The deck carries an instrument's optics (2.5 kg) and pumps (1.5 kg), 600 a year. Datum: instrument centre in plan; x forward, y right.

- Wall nuts M4, below: (-150,63) (-34,63) (150,-3) (-183,155) (-52,155) (93,155). One wall's face runs along y = 50.
- Rubber mounts, M4 studs from above: optics (-100,59) (-100,141) (172,59) (172,141); pumps (-81,16) (-158,-6.5) (-158,38.5) (-4,-6.5) (-4,38.5).
- Motors, 56.4 square, hang through at (-121,16) (-41,16).
- Probe collar, 25 across, passes at (100,86).
- Switch post, M4 from above: (171,-8) (171,29).
- Hanging post, M4 screws down through the deck: (100,122) (100,136).
- Earth screw M4: (-183,47).
- Hose grommets, 8 mm hole: (-182,2) (-182,20) (10,7) (10,23). Cable grommet, 25 mm hole: (-11,150). Both suit 6.35 mm panels.
- Unions 1/4-28: (40,-7) (16,-9) (28,7).

Room: x -197 to 199, y -26 to 176.

Threads set the thickness, not strength. The pumps' 15 N hangs 34 mm outside the wall at y = 50, a moment of 0.5 N m. The motor openings leave 49 of the 166 mm that the pumps span, and even there that is under 2 MPa in a 6.35 mm plate. The same plate gives an M4 stud nine turns of thread and suits the grommets, so mounts, switch post and earth screw need no nuts underneath.

It is 6061-T6, laser-cut to 389 x 190 with R4 corners. The large openings are cut in the same pass. Small holes are drilled, and tapped where they take a thread.

The motor openings are 58.4 square, 1 mm clear all round, because the pumps move on their rubber. The probe's collar has a 30 mm hole for the same reason, 2.5 mm clear. Screws into the wall nuts and the hanging post get 4.5 mm holes, which take up the folded walls' errors. Two spare M4 holes are included.

The part in OpenSCAD (millimetres):

```openscad
// Deck.

$fn = 96;

eps = 0.1;
DECK_T = 6.35;
DECK_SCREWS = [[-150, 63], [-34, 63], [150, -3], [-183, 155], [-52, 155], [93, 155]];
CABLE_HOLE = 25;
CELL_X = 100;
AXIS_Y = 86;
PLATE_MOUNTS = [for (x = [-100, 172], y = [59, 141]) [x, y]];
PUMP_X = -81;
PUMP_Y = 16;
PUMP_PITCH = 80;
MOTOR_S = 56.4;
PUMP_MOUNTS = concat([[0, 0]], [for (x = [-77, 77], y = [-22.5, 22.5]) [x, y]]);
GROMMETS = [[-182, 2], [-182, 20], [10, 7], [10, 23]];
BULKHEADS = [[40, -7], [16, -9], [28, 7]];  // sheath, purge, waste
BRAID = [-183, 47];
DECK_WIRES = [-11, 150];
TOWER_X = 176;
TOWER_Y = 10.5;
TOWER_HOLES = [[-5, -18.5], [-5, 18.5]];
DECK_SPARES = [[104, 23], [-185, 138]];
PORT_D = 6.35;
ARM_L = 43;
POST_HOLES = [[0, -7], [0, 7]];

// Where the holes of a unit lie, seen from above.
function plan(place, holes) = [for (c = holes) place + c];

PUMP_PLATE = [PUMP_X, PUMP_Y];
PUMP_SEATS = [[-PUMP_PITCH / 2, 0], [PUMP_PITCH / 2, 0]];  // sheath, waste
PUMPS = plan(PUMP_PLATE, PUMP_SEATS);
STAGE = [CELL_X, AXIS_Y + ARM_L];
TOWER = [TOWER_X, TOWER_Y];
DECK_HOLES = concat(DECK_SCREWS, plan(STAGE, POST_HOLES));
DECK_TAPS = concat(PLATE_MOUNTS, plan(PUMP_PLATE, PUMP_MOUNTS), plan(TOWER, TOWER_HOLES), [BRAID], DECK_SPARES);

module rounded_rect(w, h, r) {
    offset(r = r)
        square([w - 2 * r, h - 2 * r], center = true);
}

module bores(d, places) {
    for (q = places)
        translate([q[0], q[1], -eps])
            cylinder(d = d, h = DECK_T + 2 * eps);
}

difference() {
    linear_extrude(DECK_T)
        difference() {
            translate([1.5, 75])
                rounded_rect(389, 190, 4);
            for (q = PUMPS)
                translate(q)
                    rounded_rect(MOTOR_S + 2, MOTOR_S + 2, 3);
        }
    bores(30, [[CELL_X, AXIS_Y]]);
    bores(8, GROMMETS);
    bores(CABLE_HOLE, [DECK_WIRES]);  // a sealing grommet closes it round each cable
    bores(PORT_D, BULKHEADS);
    bores(4.5, DECK_HOLES);
    bores(4, DECK_TAPS);
}
```
